A damper cylinder in the front of a prosthetic knee has to be closed after its piston goes in, and opened again for new seals. From the flat front face inward there is a plain 18.2 mm bore for 1.7 mm, then an M18 x 1 thread to 6.2 mm, with an oil port starting 5.6 mm deep that must stay open; oil reaches 130 bar. Outside, the face is about 24 mm across and the closure may stand out 3 mm, where it is seen, knocked and wetted and should hold no dirt, with a glued 12 mm disc, 1.5 mm thick, as its cover. One goes on each of 600 knees a year.

At 130 bar the oil pushes on the 18.2 mm seal with 260 mm² × 13 = 3.4 kN. I use a screwed plug with a flange: the flange seats on the face and the thread takes the push.

It reaches 5.2 mm in, so the port stays clear. That leaves 2.8 mm of full thread, about 77 mm² in shear, or 44 N/mm², which the aluminium around it can bear. A 16.6 mm neck under the flange holds a 1 mm O-ring in the plain bore, so the ring never crosses a thread in service.

The flange is 20 mm across and 2 mm high with a 0.5 mm chamfer, so knocks glance off. An 8 mm hexagon socket tightens it, and the disc's recess covers the socket and keeps dirt out. The floor under the socket is 1.7 mm thick. Stainless 303 turns easily and needs no finish against rain.

The model, in OpenSCAD:

```openscad
// Front ring. Closes the cylinder; the dark disc hides its key socket.

$fn = 96;
eps = 0.01;

SMALL_LEAD = 0.3;    // lead-in of bores and spigots
EDGE = 0.5;          // chamfer of edges that show
CHIP_ROOM = 0.5;
RING_D = 20;
RING_H = 2;
RING_THREAD = 18;
RING_L = 5.2;
RING_NECK = 16.6;
RING_SEAL_L = 1.7;
RING_KEY = 8;
RING_KEY_L = 3.5;
DISC_D = 12;
DISC_H = 1.5;

// Solid of revolution about z through [diameter, z].
module turned(points) {
    rotate_extrude()
        polygon([for (p = points) [p[0] / 2, p[1]]]);
}

// Room of the disc below z = 0, with a lead-in.
module disc_seat(d, depth, lead) {
    turned([[0, -depth], [d, -depth], [d, -lead], [d + 2 * lead, 0],
            [d + 2 * lead, eps], [0, eps]]);
}

// Room of a broached hexagon socket that opens upward, with its chip room.
module key_socket(across, depth) {
    translate([0, 0, -depth])
        cylinder(r = across / sqrt(3), h = depth + eps, $fn = 6);
    translate([0, 0, -depth - CHIP_ROOM])
        rotate([0, 0, 180 / $fn])
            cylinder(d = across, h = CHIP_ROOM + eps);
}

d = RING_THREAD;
difference() {
    turned([[0, -RING_L], [d - 1.4, -RING_L], [d, 0.7 - RING_L], [d, -RING_SEAL_L],
            [RING_NECK, -RING_SEAL_L], [RING_NECK, 0],
            [RING_D, 0], [RING_D, RING_H - EDGE], [RING_D - 2 * EDGE, RING_H], [0, RING_H]]);
    translate([0, 0, RING_H])
        disc_seat(DISC_D, DISC_H, SMALL_LEAD);
    translate([0, 0, RING_H - DISC_H])
        key_socket(RING_KEY, RING_KEY_L);
}
```
